Three electronic modules on a drone must be held to a flat 2 mm laminate bridge, 60 mm wide, and shielded from rotor vibration at about 48 Hz and upward. Their flat undersides measure 48 × 72, 36 × 54 and 38 × 52 mm, they weigh 87, 42 and 24 g, and their centres lie 72 mm apart along the bridge. One common pad goes under each, so 900 are used a year, inside a splash-proof cover.

One size has to serve all three modules, so the smallest sides decide: 36 mm wide and 52 mm long. The pad is 34 × 50 mm, which leaves at least 1 mm on every side under each module and keeps the foam's edge from catching. It also lies wholly on the 60 mm bridge.

Soft foam, bonded on both faces, holds the module and cushions it at once, with no screws to carry vibration past it. At 3 mm it adds little height under the cover. So thin and lightly loaded, it can do little at 48 Hz; how well it isolates higher frequencies, above all under the 24 g module, needs a test. Alone, the pad would miss the need at 48 Hz: even at a soft 0.1 MPa it is a spring of about 56 N/mm, on which the modules resonate at about 130 Hz (87 g) to 245 Hz (24 g), and isolation begins only at 1.4 times that, about 180 to 345 Hz. The bridge's designer is therefore asked to set the bridge on four soft rubber mounts, about 6 mm high and of at most 1.1 N/mm each, instead of fixing it down hard, and to cut it from 2 mm aluminium, since laminate on such mounts would itself bend at close to 48 Hz. The mounts belong under the outer two modules, 70 mm from the bridge's middle and 20 mm to either side of its centre line, with countersunk screws so that the pads still lie flat; at the bridge's ends they would let it rock at nearly 48 Hz. The designer of the frame's upper plate, on which the mounts stand, is asked for four 3.4 mm holes. The mounts' nuts lie under that plate, within reach through its hatch, so the bridge still lifts off with pads and modules on it. The modules sit 6 mm higher, which leaves over 3 mm to the cover. On 4 × 1.1 = 4.4 N/mm, bridge and modules, about 240 g together, resonate at about 22 Hz, and 1 / ((48 / 22)² − 1), about a quarter, of the up-and-down vibration at 48 Hz gets through. The shielding at 48 Hz thus rests on the mounts, and the pad keeps its size.

The pad is die cut from sheet. Corners of 4 mm radius cut cleanly and are slower to peel than square ones.

CAD program (build123d, mm):

```python
"""Damping pad."""

from build123d import *

PAD_T = 3
PAD_W = 34
PAD_L = 50


def corners(x, y):
    return [(x, y), (-x, y), (-x, -y), (x, -y)]


def outline(points):
    """A face through (x, y) or (x, y, corner radius)."""
    with BuildSketch(mode=Mode.PRIVATE) as shape:
        Polygon(*[p[:2] for p in points], align=None)
        for p in points:
            if len(p) > 2:
                fillet(shape.vertices().sort_by_distance((*p[:2], 0))[0], p[2])
    face = shape.face()
    return face if face.normal_at().Z > 0 else -face


with BuildPart() as pad:
    extrude(outline([(x, y, 4) for x, y in corners(PAD_W / 2, PAD_L / 2)]), amount=PAD_T)

result = pad.part
```
